This is the front half of a toy robot's chest and shoulders; it meets the back half on a flat upright plane, with the datum at the middle of the belt's top edge (x sideways, y up, z forward). Both halves share the seats of two arm hubs on axes through x ±82, y 66, sloping 20° down outward: 10 mm journals lie 21 mm inboard of those points, 14 mm ones 2 mm outboard, and a 10.4 mm gearbox spindle runs 16.8 mm under each inboard journal; a 22 mm neck enters at y 80 and turns ±30°, a 21 mm button shows at y 39, a 30 x 32 x 10 mm cell sits in the waist, a board carrier stands in the chest, and the pelvis closes round a waist 58 mm wide at y 0. Each arm is driven 20° back, and an angle sensor 12 mm square sits on its hub's inner end. Trims are glued to the face: two collars with 2.4 mm pegs at x ±31, y 70.5 and x ±36, y 78, a crescent with the same pegs at x ±6, y 62, and two shoulder caps with 5.9 mm pegs at x ±77.5, y 86. A pull on a hand puts 164 N on an outer journal, the button takes 50 N, and 60,000 are needed a year.

The part has to place many neighbours exactly, in a form that leaves a mould in one pull. ABS, injection moulded with 2 mm walls, does both at 60,000 a year.

Everything inside stands along the pull. Each hub lies in two ribs with half-round seats, 0.2 mm larger than the journals. The inboard rib also holds the gearbox spindle, so one piece sets the 16.8 mm between their axes. On the outer rib, 164 N over 14 x 1.6 mm is about 7 MPa, shared with the back half.

The button's hole is about 21.5 mm wide, with a ring behind it for the button's flange and two bosses for its switch. Two ribs back the cell and two bosses take its strap; three more bosses carry the board. Six screw bosses reach 1 mm past the seam and set the halves to each other. A small rib ends the neck's turn to one side, and another in each shoulder stops the arm's backward swing.

Two ribs, each 1.2 mm wide and 8 mm across their outer faces, bear on each angle sensor's side with 0.1 mm of play and let it turn about 1.4° each way. A single such rib on the middle of that side would let it turn about 6°, more than the 5° between the arm's driven range and its stop. A cross rib joins the two and keeps the sensor on its stub. The sensor's leads leave at the back, where only one rib has room, so the front's two set the limit.

CAD program (CadQuery, mm):

```python
"""Torso front."""

import math
import cadquery as cq

LEFT = 1
RIGHT = -1
WALL = 2
THIN = 1.5
RIB = 1.2
PLAY = 0.2
DRAFT = 1
RIB_DRAFT = 0.6
SKIN_DRAFT = 2
SHUT_OFF = 5
DEEP = 45
BOSS, PILOT, SPIGOT = 5.2, 2.05, 1  # for tapping screws 2.6 x 8
SMALL_BOSS = 4.4
SMALL_PILOT = 1.75
PEG = 2.4
RELIEF = 0.8
BELT_HEIGHT = 180
SHOULDER, SHOULDER_TILT = (82, 246), 20
NECK_TURN = 30
ARM_BACK = 20
NECK_D = 22
NECK_LUG = (18, 6)
CHEST = [(10, -24, 24, 24, 20), (13, -28.5, 28.5, 30.5, 25), (18, -34, 34, 34.5, 30), (28, -42, 42, 38, 34.5), (42, -49.5, 49.5, 39.5, 36.5), (55, -53, 53, 37, 37),
         (70, -53, 53, 29.5, 36), (80, -50, 50, 22.5, 31), (86, -43.5, 43.5, 16, 23), (91, -29, 29, 8, 12)]
WAIST = [(-14, -25.5, 25.5, 22, 20.5), (-6, -28, 28, 23.6, 22.2), (0, -29, 29, 24.4, 23), (8, -30, 30, 25.5, 24), (22, -30.5, 30.5, 26, 24.5)]
WAIST_BAND = [(9, -31, 31, 26.5, 25), (20, -32.5, 32.5, 28, 26.5)]
WAIST_FLANGE = [(-5.3, -31.5, 31.5, 26, 24.5), (-2.3, -31.5, 31.5, 26, 24.5)]
COLLAR = [(23, 80, 3), (33, 97)]
SHIELD = [(4, 17.5), (13, 24, 20), (22, 37, 30), (27, 52, 30), (26, 77)]
SHIELD_STUD, SHIELD_SEAM = (0, 17.5), [(16.6, 49.5), (21.8, 41), (22.4, 41.6), (17.2, 50.1)]
TRIM_PEGS = [(31, 70.5), (36, 78)]
CRESCENT_PEGS = [(-6, 62), (6, 62)]
BUTTON_AT = (0, 39)
BUTTON_D = 21
BUTTON_FLANGE = 35.4
HOLDER_SCREWS = [(-15.5, 39), (15.5, 39)]
HOLDER_SEAT = 28.9
ARMOUR_AT, ARMOUR_TILT, ARMOUR_MOUTH, ARMOUR_HOLE = (81, 63), 30, 13.5, 23.3
ARMOUR = [(-39, -3, 2, 2.5, 2.5), (-37.5, -7, 5, 8, 8), (-33, -13, 9.5, 15, 15), (-25, -19, 15, 21.5, 21.5), (-12, -26, 23, 27, 27), (3, -31, 26, 29, 29),
          (18, -34.5, 22, 28, 28), (30, -32, 15, 24, 24), (39.5, -23, 10, 17, 17), (44, -15, 6, 10, 10), (46.5, -8, 0, 4, 4), (47, -6, -2, 2, 2)]
CAP_AT, CAP_SEAT, CAP_PEG = (77.5, 86), 28.8, 6
TORSO_SCREWS = [(hand * x, y) for x, y in ((93, 99), (68, 38), (22.5, 8)) for hand in (1, -1)]
BRACKET_FOOT = 14
BRACKET_SCREWS = [(0, 55), (12, 68), (-12, 68)]
CELL, CELL_FOOT, CELL_FACE, CELL_SWELL, STRAP_SCREWS = (30, 32, 10), -11.5, 17, 0.8, [(-19, 0), (19, 0)]
ARM_PINION, ARM_GEAR = (0.8, 10, 0.4), (0.8, 32, -0.4)
FACE = 3
MOTOR_D = 20
CASE_PLANE = -45
CASE_ROOM = 7.7
WORM_OUT = -4
CASE_OUTLINE = [(-11.2, 11.2, 10.8), (-11.2, -15.2, 3), (-14.2, -18.2, 1), (-14.2, -44.75), (6.2, -44.75), (6.2, -20), (15.2, -20, 6), (15.2, -6, 5), (11.2, -2, 3), (11.2, 11.2, 10.8)]
HUB_SEATS = ((-21, 10), (2, 14))
SENSOR_AT = -24.6
SEAT_RIB = 1.6
SEAT_CHEEK = 12
ARM_LUG, ARM_OVERRUN = (24, 5), 5
DOME_RIM = 6


def sin(angle):
    return math.sin(math.radians(angle))


def cos(angle):
    return math.cos(math.radians(angle))


def tan(angle):
    return math.tan(math.radians(angle))


def polar(radius, angle, centre=(0, 0)):
    return (centre[0] + radius * cos(angle), centre[1] + radius * sin(angle))


def flipped(points):
    """The same outline on the other side of the y axis."""
    return [(-x, *rest) for x, *rest in reversed(points)]


def both(points):
    """A whole outline from its right half."""
    return points + flipped([p for p in points if p[0]])


def oblong(x0, x1, y0, y1, r=0):
    return [(x0, y0, r), (x1, y0, r), (x1, y1, r), (x0, y1, r)]


def place(at, angle):
    """A place in the parting plane, turned about z."""
    return cq.Location((at[0], at[1], 0), (0, 0, 1), angle)


def group(shapes):
    """Several solids on one workplane."""
    return cq.Workplane("XY").newObject(shapes)


def outline(points, z=0, grow=0):
    """A closed wire through corners (x, y) or (x, y, radius), moved outward by grow."""
    spots = [cq.Vector(p[0], p[1], z) for p in points]
    hand = math.copysign(1, sum(a.x * b.y - b.x * a.y for a, b in zip(spots, spots[1:] + spots[:1])))
    corners = []
    for k, spot in enumerate(spots):
        into, out = (spot - spots[k - 1]).normalized(), (spots[(k + 1) % len(spots)] - spot).normalized()
        turn = math.atan2(into.cross(out).z, into.dot(out))
        spot = spot + (into + out).cross(cq.Vector(0, 0, hand)) * (grow / (1 + into.dot(out)))
        r = points[k][2] if len(points[k]) > 2 else 0
        r = r and max(r + grow * hand * math.copysign(1, turn), 0.2)
        leg, rise = r * math.tan(abs(turn) / 2), r / math.cos(turn / 2) - r
        corners.append([spot - into * leg, spot + (out - into).normalized() * rise, spot + out * leg] if r else [spot])
    edges = []
    for corner, following in zip(corners, corners[1:] + corners[:1]):
        if len(corner) > 1:
            edges.append(cq.Edge.makeThreePointArc(*corner))
        edges.append(cq.Edge.makeLine(corner[-1], following[0]))
    return cq.Wire.assembleEdges(edges)


def prism(points, z0, z1, draft=DRAFT, grow=0):
    """An outline at z0, drawn to z1; it narrows by the draft, or widens if that is negative."""
    return cq.Solid.makeLoft([outline(points, z0, grow), outline(points, z1, grow - abs(z1 - z0) * tan(draft))], True)


def post(at, d, z0, z1, draft=DRAFT):
    """A round post, d across at z0, drawn to z1 like a prism."""
    plane, length = cq.Plane((at[0], at[1], z0), (0.6, 0.8, 0), (0, 0, math.copysign(1, z1 - z0))), abs(z1 - z0)
    return cq.Solid.makeCone(d / 2, d / 2 - length * tan(draft), length).moved(cq.Location(plane))


def rib(a, b, z0, z1, thick=RIB):
    """A rib from a to b with its edge at z0, thickening toward the wall at z1."""
    angle = math.degrees(math.atan2(b[1] - a[1], b[0] - a[0]))
    return prism([polar(thick / 2, angle + turn, end) for end, turn in ((a, 90), (a, -90), (b, -90), (b, 90))], z0, z1, -RIB_DRAFT)


def turned(profile, at=(0, 0)):
    """A body of revolution about z through (radius, z)."""
    return cq.Workplane("XZ").polyline(profile).close().revolve(360, (0, 0, 0), (0, 1, 0)).val().moved(place(at, 53))


def lying(profile):
    """The half above z = 0 of a body of revolution about y through (radius, y)."""
    return cq.Workplane("XY").polyline(profile).close().revolve(180, (0, 0, 0), (0, -1, 0)).val()


def round_way(r, y0, y1):
    """Half of a round opening along y, for a room. Its ends lean, for there core and cavity shut on each other."""
    lean = r * tan(SHUT_OFF)
    bore = lying([(0, y0 - r), (r, y0 - r), (r, y1 + r), (0, y1 + r)])
    return bore.intersect(prism(oblong(-2 * r, 2 * r, y0 - lean, y1 + lean), 0, 2 * r, SHUT_OFF)).Solids()[0]


def turned_outline(points, angle, at=(0, 0)):
    return [(at[0] + x * cos(angle) - y * sin(angle), at[1] + x * sin(angle) + y * cos(angle), *rest) for x, y, *rest in points]


def faired(rows, count=480):
    """Rows at even steps, on curves that pass through the given ones and never overshoot them."""
    pairs = list(zip(rows, rows[1:]))
    steps = [math.hypot(b[0] - a[0], max(abs(v - u) for u, v in zip(a[1:], b[1:]))) for a, b in pairs]
    rates = [[(v - u) / h for u, v in zip(a, b)] for (a, b), h in zip(pairs, steps)]
    slopes = [rates[0], *([2 * p * q / (p + q) if p * q > 0 else 0 for p, q in zip(a, b)] for a, b in zip(rates, rates[1:])), rates[-1]]
    run, fine = [0], []
    for step in steps:
        run.append(run[-1] + step)
    for i in range(count + 1):
        s = run[-1] * i / count
        k = min(sum(s >= r for r in run), len(steps)) - 1
        t, h = (s - run[k]) / steps[k], steps[k]
        fine.append([(1 + 2 * t) * (1 - t) ** 2 * a + t * (1 - t) ** 2 * h * p + t * t * (3 - 2 * t) * b + t * t * (t - 1) * h * q
                     for a, b, p, q in zip(rows[k], rows[k + 1], slopes[k], slopes[k + 1])])
    return fine


def body(rows, wall=0, full=(0.55, 0.55), sections=16):
    """The half above z = 0 of a smooth body along y, wall inside its skin. Rows: (y, x0, x1, height at +z, height at -z).
    full: how far the section fills its corners along x and z, from 0.55 (an ellipse) to 1. Sides and ends have draft."""
    fine = faired(rows)
    first, last, arches = fine[0][0], fine[-1][0], []
    for row in fine[::(len(fine) - 1) // sections]:
        share = (row[0] - first) / (last - first)
        y = row[0] + wall * (1 - 2 * share)
        near = [(r, math.copysign(math.sqrt(max(wall ** 2 - (r[0] - y) ** 2, 0)), wall)) for r in fine if abs(r[0] - y) <= abs(wall) + 1e-9]
        x0, x1, high = [way * (min if wall > 0 else max)(way * r[k] - depth for r, depth in near) for k, way in ((1, -1), (2, 1), (3, 1))]
        middle, half, lean = (x0 + x1) / 2, (x1 - x0) / 2, high * full[1] * tan(SKIN_DRAFT)
        poles = [(half, 0), (half - lean, high * full[1]), ((half - lean) * full[0], high)]
        p = [cq.Vector(middle + x, y + z * tan(DRAFT) * (1 - 2 * share), z) for x, z in poles + flipped(poles)]
        arch = cq.Edge.makeSpline(
            [p[0], (p[2] + p[3]) * 0.5, p[5]],
            tangents=[(p[1] - p[0]) * 3, (p[3] - p[2]) * 1.5, (p[5] - p[4]) * 3],
            parameters=[0.0, 1.0, 2.0],
            scale=False,
        )
        arches.append(cq.Wire.assembleEdges([arch]))
    skin = next(face for face in cq.Solid.makeLoft(arches).Faces() if face.geomType() == "BSPLINE")
    edges = sorted(skin.Edges(), key=lambda e: abs(e.Center().z))
    rims, ends = edges[:2], edges[2:]
    chords = [cq.Edge.makeLine(end.startPoint(), end.endPoint()) for end in ends]
    wires = [[*rims, *chords], *([end, chord] for end, chord in zip(ends, chords))]
    faces = [cq.Face.makeFromWires(cq.Wire.assembleEdges(wire)) for wire in wires]
    return cq.Solid.makeSolid(cq.Shell.makeShell([skin, *faces])).fix()


def boss(at, z0, z1, d=BOSS, hole=PILOT):
    """A hollow boss from its end at z0 to the wall at z1."""
    lean = abs(z1 - z0) * tan(RIB_DRAFT)
    return turned([(hole / 2, z0), (d / 2, z0), (d / 2 + lean, z1), (hole / 2 - lean, z1)], at)


def small_boss(at, z0, z1):
    return boss(at, z0, z1, SMALL_BOSS, SMALL_PILOT)


def screw_posts(spots):
    """What stands in a room for the screws that close it."""
    return [boss(at, -SPIGOT, DEEP) for at in spots]


def screw_seats(spots):
    """The bosses' ends, which stand past the parting and set the halves to each other."""
    r, end = BOSS / 2, -SPIGOT
    return [turned([(PILOT / 2 + 0.02, 0), (r, 0), (r - 0.02, end * 0.7), (r - 0.3, end), (PILOT / 2 + 0.04, end)], at) for at in spots]


def peg_holes(spots):
    return [post(at, PEG + 0.7, DEEP, 3, RIB_DRAFT) for at in spots]


def raised(points, form):
    """A panel of this outline that follows the form."""
    return prism(points, 0, DEEP, RIB_DRAFT).intersect(form)


def sunk(points, form):
    """What a recess of this outline takes away, down to the form."""
    return prism(points, 0.5, DEEP, -RIB_DRAFT, -0.3).cut(form)


def centres(a, b):
    return a[0] * (a[1] + b[1]) / 2


SHOULDER_IN_TORSO = (SHOULDER[0], SHOULDER[1] - BELT_HEIGHT)
ARM_DROP = centres(ARM_PINION, ARM_GEAR)
CASE_HALF = CASE_ROOM + THIN
STRAP_AT = CELL_FACE - CELL[2] - CELL_SWELL


def handed(solid, hand):
    """A solid of the robot's left side, for either side."""
    return solid if hand == LEFT else solid.mirror("YZ")


def at_shoulder(solid, hand):
    """A solid drawn with x along the shoulder axis, put there in the torso."""
    return handed(solid.moved(place(SHOULDER_IN_TORSO, -SHOULDER_TILT)), hand)


def chest(wall=0):
    return body(CHEST, wall, (0.64, 0.62), 20)


def waist(wall=0):
    return body(WAIST, wall, (0.7, 0.7), 6)


def armour(wall=0):
    """The left shoulder's armour, with its mouth cut flat, and the two rings that join it to the chest."""
    rings = [(0, 43), (16, 44), (20, 49), (21.5, 50), (21.5, 52), (21, 52.8), (23, 54), (23, 58), (18, 64), (0, 65)] if not wall else [(0, 43), (14, 44), (18.3, 49.5), (19.3, 53.5), (20.8, 55), (20.8, 58), (16, 64), (0, 65)]
    tilted = place(ARMOUR_AT, -ARMOUR_TILT)
    return (
        cq.Workplane(obj=body(ARMOUR, wall, (0.64, 0.64), 20).moved(tilted))
        .cut(prism(oblong(ARMOUR_MOUTH - wall, 40, -60, 60), -1, DEEP, -DRAFT).moved(tilted))
        .union(lying(rings).moved(place((0, ARMOUR_AT[1]), -90)))
        .union(post(CAP_AT, 21 - 2 * wall, CAP_SEAT - wall, 12, -3))
        .solids()
        .val()
    )


def torso_form(wall=0):
    shoulder = armour(wall)
    return (
        cq.Workplane(obj=chest(wall))
        .cut(prism(both(COLLAR), -1, DEEP, -DRAFT, wall))
        .union(waist(wall))
        .union(group([handed(shoulder, hand) for hand in (LEFT, RIGHT)]))
    )


def torso_skin():
    seam_floor = chest(-0.3)
    return (
        torso_form()
        .union(body(WAIST_BAND, 0, (0.7, 0.7), 2))
        .union(body(WAIST_FLANGE, 0, (0.8, 0.8), 2))
        .union(raised(both(SHIELD), chest(-RELIEF)))
        .union(post(SHIELD_STUD, 8, 37, 32, -3))
        .union(group([post((x, y), 2.2, z, 24, -3) for x in (-4.5, 4.5) for y, z in ((1.8, 25.1), (10.7, 27.3))]))
        .union(prism([(-3, 3.2), (3, 3.2), (5, 7.6), (-5, 7.6)], 25.9, 23.5, -10))
        .cut(group([sunk(seam, seam_floor) for seam in (SHIELD_SEAM, flipped(SHIELD_SEAM))]))
        .cut(post(BUTTON_AT, BUTTON_D + 0.7, 43, 30))
        .cut(group([post(at, CAP_PEG, CAP_SEAT + 0.1, 20, RIB_DRAFT) for at in (CAP_AT, *flipped([CAP_AT]))]))
        .cut(group(peg_holes(CRESCENT_PEGS)))
        .cut(group(peg_holes(TRIM_PEGS + flipped(TRIM_PEGS))))
        .union(group(screw_seats(TORSO_SCREWS)))
    )


def gearbox_cradle(hand):
    """Ribs with cheeks that hold a shoulder gearbox"""
    inner, outer, axis = CASE_PLANE - CASE_HALF - 0.1, CASE_PLANE + CASE_HALF + 0.1, -ARM_DROP
    motor = MOTOR_D / 2 + PLAY + THIN - hand * WORM_OUT + 0.1
    top, foot = CASE_OUTLINE[0][1] + THIN + 0.1, CASE_OUTLINE[3][1] - THIN - 0.1
    ribs = []
    for y, depth in ((axis, top), (axis + foot + 2.5, motor)):
        cheeks = rib((inner - 2.5, y), (outer + (y < axis) * 2.5, y), depth - 5, DEEP)
        ribs += cheeks.cut(prism(oblong(inner, outer + (y == axis), y - 3, y + 3), depth, 0, -DRAFT)).Solids()
    return ribs + [rib((outer - 3, axis + way * end), (outer - 3, axis + way * (end + 2.5)), 1, DEEP) for way, end in ((1, top), (-1, -foot))]


def hub_seats():
    """Two ribs with half-round seats for the arm's hub. The inner one also carries the spindle, beside its pinion, and so sets their centres"""
    (inner, d0), (outer, d1) = HUB_SEATS
    neck = SPINDLE_NECK + 0.4 - 2 * (inner - CASE_PLANE - SPINDLE_WHEEL - FACE) * tan(RIB_DRAFT)

    def seat(s, y, d):
        return round_way((d + PLAY) / 2, -3, 3).moved(place((s, y), 90))

    return [rib((inner, -ARM_DROP - neck), (inner, d0 / 2 + SEAT_CHEEK), -0.2, DEEP, SEAT_RIB).cut(seat(inner, 0, d0), seat(inner, -ARM_DROP, neck)),
            rib((outer, -d1 / 2 - SEAT_CHEEK), (outer, d1 / 2 + SEAT_CHEEK), -0.2, DEEP, SEAT_RIB).cut(seat(outer, 0, d1))]


def lug_corner(lug, angle):
    """Where the leading corner of a lug (reach, half width) lies when it has turned so far from the parting."""
    return turned_outline([lug], angle)[0]


def arm_stop():
    """The rib that the lug on the arm's dome meets a little past the end of the driven range"""
    y, z = lug_corner(ARM_LUG, ARM_OVERRUN + ARM_BACK)
    return prism(oblong(HUB_SEATS[1][0] + 0.6, DOME_RIM - 0.6, y - 3, y + 4), z, DEEP, -RIB_DRAFT)


def torso_room():
    (stop, stop_face), neck = lug_corner(NECK_LUG, NECK_TURN), COLLAR[0][1]
    arm_way = round_way(ARMOUR_HOLE, 11, 15.2).moved(place(SHOULDER_IN_TORSO, -90 - ARMOUR_TILT))
    room = (
        torso_form(WALL)
        .union(round_way(NECK_D / 2 + PLAY, neck - 4, neck + 0.5))
        .union(group([handed(arm_way, hand) for hand in (LEFT, RIGHT)]))
        .union(prism(oblong(-8, 8, -17, -10), 0, 3, 4))  # way for the legs' leads
        .cut(group(screw_posts(TORSO_SCREWS)))
    )
    for hand in (LEFT, RIGHT):
        room = room.cut(group([at_shoulder(support, hand) for support in (*hub_seats(), *gearbox_cradle(hand), arm_stop())]))
        sensor = [rib((SENSOR_AT - 1.2, y), (HUB_SEATS[0][0], y), 6.1, DEEP) for y in (-3.4, 3.4)] + [rib((SENSOR_AT - 1.15, -3.4), (SENSOR_AT - 1.15, 3.4), 3.6, DEEP)]
        room = room.cut(group([at_shoulder(keeper, hand) for keeper in sensor]))  # the pair limits the sensor's turn to about 1.4 degrees each way; the cross rib keeps it on its stub
    room = room.cut(prism(oblong(stop - 1.6, stop + 1.2, neck - 5, neck - 1), stop_face, DEEP, -RIB_DRAFT))  # ends the neck's turn
    cell_ribs = [
        rib((x, CELL_FOOT - 2), (x, CELL_FOOT + CELL[1] + 2), CELL_FACE - 5, DEEP)
        .cut(prism(oblong(x - 3, x + 3, CELL_FOOT - 3, CELL_FOOT + CELL[1] + 0.1), CELL_FACE, 0, -DRAFT))
        for x in (-5, 5)
    ]
    return (
        room.union(post(SHIELD_STUD, 4.2, 26, 35))
        .cut(post(BUTTON_AT, BUTTON_D + 4, BUTTON_FLANGE, DEEP, -DRAFT))
        .cut(group([small_boss(at, HOLDER_SEAT, DEEP) for at in HOLDER_SCREWS] + [small_boss(at, STRAP_AT, DEEP) for at in STRAP_SCREWS]))
        .cut(group(cell_ribs))
        .cut(group([boss(at, BRACKET_FOOT, DEEP) for at in BRACKET_SCREWS]))
    )


SPINDLE_WHEEL = 3.8
SPINDLE_NECK = 10.4
skin = torso_skin()
room = torso_room()

result = skin.cut(room)
```
